This holds a pipette's cone and counter in the handle. z 0 is its underside on the plunger axis; x points to the ejector.

- Cone: M16 x 1, 8 mm long, flange on z 0. It brings 30 N up, 35 N down, and 20 N sideways at z -101.
- Seal spring: 11.8 mm, pushes up at z 22.
- Piston and spindle, 9.3 mm, slide through.
- Counter rings: 12.2 to 11.8 mm bores, z 23.5 to 48.
- Pinion axle: 2 mm, x 11.2, from z 21.9; pinions rest at z 29.9.
- Handle bore at z 0: 20.3 mm across y, x -11.3 to 19.8, narrowing 0.5° a side. Stops at z 12, two reaching in to x 14.8. Slots 6.4 mm wide, lower edge z 22, on both y sides.
- Ejector blade: 11 x 1.8 mm at x 17; barbs 12.8 mm across stop on z 0.

100,000 a year.

The side load decides the shape. Held over 23 mm of height, 20 N at 101 mm below puts 20 x 101/23 = 88 N on the upper edge. Eight fins, 23 mm tall and 1.5 mm thick at the underside, 1.1 mm at the top, therefore stand 0.045 mm oversize in the handle's bore and against the inner stops.

The frame is moulded in PC-ABS, with an unscrewing core for the 10.5 mm deep thread. Its 12 mm base is hollowed to walls of about 1.5 mm only between thread and blade; elsewhere round the thread it stays solid, 2 to 4 mm thick. It seats on the handle's stops, which take the upward push. Two latches, 6 mm wide, take the downward pull. They bend about 0.8 mm going in: 1.5 x 1.6 x 0.8/10² = 2% strain, once.

The rings' tube tapers from 12 to 11.6 mm; its 9.5 mm bore clears the spindle. A post holds the axle 8 mm deep. The notch for the blade narrows to 11.4 mm at the underside, so it guides the blade and catches the barbs.

The model, in CadQuery:

```python
"""Counter frame."""

from math import radians, tan
import cadquery as cq

DRAFT = 0.5  # degrees a side
SLOPE = tan(radians(DRAFT))
PLAY = 0.2
CLOSE_PLAY = 0.1
TIP_L = 75
TIP_SEAT = 9
CONE_L = 109
CONE_THREAD = 16
CONE_THREAD_L = 8
HANDLE_H, HANDLE_WALL, HANDLE_HALF, HANDLE_CORNER = 135, 1.4, 12.8, 4
FACETS = [(-14, 3), (-10.5, 9), (-5, HANDLE_HALF), (5, HANDLE_HALF), (12, 10.4), (22.5, 10)]
BULKHEAD_H = 99
RAIL_X = 14.2
RING_H = 7.4
MODULE = 0.8
RING_TEETH = 20
PINION_TEETH = 8
TOOTH_H = 1.4
TOOTH_GAP = 0.4
AXLE_X = MODULE * (RING_TEETH + PINION_TEETH) / 2
AXLE_D = 2
AXLE_SEAT = 8
POST_D = 4.4
BASE_H, FRAME_WALL, DECK_H, JOURNAL_D, JOURNAL_L, SEAL_ROOM_D = 12, 1.5, 23.5, 12, 24.6, 12.2
FIN_ANGLES, FIN_T, FIN_TIGHT = (22, 55, 125, 155), 1.5, 0.045
LATCH_Y, LATCH_W, LATCH_T, LATCH_H, LATCH_BARB = 9.8, 6, 1.3, 1.4, 1
BLADE_X = 17
BLADE_W = 11
Z_CONE = TIP_L - TIP_SEAT
Z_HANDLE = 159
Z_FRAME = Z_CONE + CONE_L - CONE_THREAD_L
Z_RINGS = Z_FRAME + DECK_H
Z_PINION = Z_RINGS + RING_H - TOOTH_H + TOOTH_GAP


def revolved(*points):
    """A round body about Z from its (radius, height) corners."""
    return cq.Workplane("XZ").polyline(points).close().revolve(360, (0, 0, 0), (0, 1, 0))


def drafted(outline, wide, narrow, draft=DRAFT):
    """An outline that is symmetric about X, drawn from height wide to height narrow."""
    body = cq.Workplane("XY").placeSketch(outline).extrude(abs(narrow - wide), taper=draft)
    if narrow < wide:
        body = body.rotate((0, 0, 0), (1, 0, 0), 180)
    return body.translate((0, 0, wide))


def pin(d, wide, narrow, x=0):
    """A drafted peg or cored hole, d across at height wide."""
    return revolved(
        (0, wide), (d / 2, wide), (d / 2 - SLOPE * abs(narrow - wide), narrow), (0, narrow)
    ).translate((x, 0, 0))


def plan(half, corner, inset):
    """An outline from its +Y half, left to right, with the two corners of one end rounded."""
    points = [(x, -y) for x, y in half] + half[::-1]
    outline = cq.Workplane("XY").polyline(points).close().offset2D(-inset, "intersection")
    return cq.Sketch().face(outline.val()).vertices(">X").fillet(corner - inset)


def patch(x0, x1, half):
    """A rectangle that reaches half to either side of X."""
    return cq.Sketch().push([((x0 + x1) / 2, 0)]).rect(x1 - x0, 2 * half)


def handle_bore(height, gap=0):
    return plan(FACETS, HANDLE_CORNER, HANDLE_WALL + SLOPE * (HANDLE_H + height) + gap)


post, catch, foot, barb = Z_PINION - Z_FRAME, DECK_H - LATCH_H, Z_FRAME - Z_HANDLE, LATCH_Y + LATCH_BARB

latches = (
    cq.Workplane("YZ")
    .polyline([
        (LATCH_Y - LATCH_T - PLAY, BASE_H), (LATCH_Y + 0.1, BASE_H), (LATCH_Y, catch), (barb, catch),
        (barb, catch + PLAY), (LATCH_Y + 0.1, DECK_H), (LATCH_Y - LATCH_T, DECK_H),
    ])
    .close()
    .extrude(LATCH_W, both=True)
    .mirror("XZ", union=True)
    .intersect(drafted(patch(-LATCH_W / 2 - PLAY, LATCH_W / 2 + PLAY, HANDLE_HALF), 0, DECK_H))
)

# tight in the handle's bore over their whole height, and above the base on its two inner stops (the rails), they take the cone's side loads
fin = drafted(patch(0, BLADE_X, FIN_T / 2), 0, DECK_H - 0.5)
fins = cq.Workplane("XY")
for angle in FIN_ANGLES:
    for side in (1, -1):
        fins = fins.union(fin.rotate((0, 0, 0), (0, 0, 1), side * angle))
rails = (
    cq.Workplane(cq.Plane((RAIL_X + FIN_TIGHT, 0, BULKHEAD_H - foot), (0, 1, 0), (1, 0, SLOPE)))
    .rect(4 * HANDLE_HALF, 2 * BULKHEAD_H)
    .extrude(BLADE_X)
)
fins = fins.intersect(drafted(handle_bore(foot, -FIN_TIGHT), 0, DECK_H)).cut(rails)

hollow = (
    drafted(patch(CONE_THREAD / 2, BLADE_X - PLAY - FRAME_WALL, BLADE_W / 2 + 0.5), 0, BASE_H - FRAME_WALL)
    .cut(pin(CONE_THREAD + 2 * FRAME_WALL, BASE_H, 0))
    .union(pin(AXLE_D, BASE_H - FRAME_WALL, post - AXLE_SEAT - FRAME_WALL, AXLE_X))
)

frame = (
    drafted(handle_bore(foot, CLOSE_PLAY), 0, BASE_H)
    .cut(drafted(patch(BLADE_X - 0.6, FACETS[-1][0], BLADE_W / 2 + 0.6), BASE_H, 0, 2))  # guides the blade's foot
    .union(pin(SEAL_ROOM_D + 2.4, BASE_H, DECK_H))
    .union(pin(JOURNAL_D, DECK_H, DECK_H + JOURNAL_L))
    .union(pin(POST_D + PLAY, BASE_H, post, AXLE_X))
    .union(drafted(patch(0, AXLE_X, FIN_T / 2), BASE_H, DECK_H - 0.5))
    .union(fins)
    .union(latches)
    .cut(hollow)
    .cut(cq.Workplane("XY").circle(CONE_THREAD / 2).extrude(BASE_H - FRAME_WALL))
    .cut(pin(SEAL_ROOM_D, BASE_H - FRAME_WALL, DECK_H - FRAME_WALL))
    .cut(pin(JOURNAL_D - 2, DECK_H - FRAME_WALL, DECK_H + JOURNAL_L))
)

# the lower rim of the journal's bore
reach, rim = JOURNAL_D / 2 - 0.5, DECK_H - FRAME_WALL
frame = frame.edges(
    cq.selectors.BoxSelector((-reach, -reach, rim - 0.1), (reach, reach, rim + 0.1), boundingbox=True)
).chamfer(0.3)

# the axle slips in; a part above the rings keeps it from rising
frame = frame.cut(
    cq.Workplane("XY", origin=(AXLE_X, 0, post)).circle((AXLE_D + CLOSE_PLAY / 2) / 2).extrude(-AXLE_SEAT)
)

result = frame
```
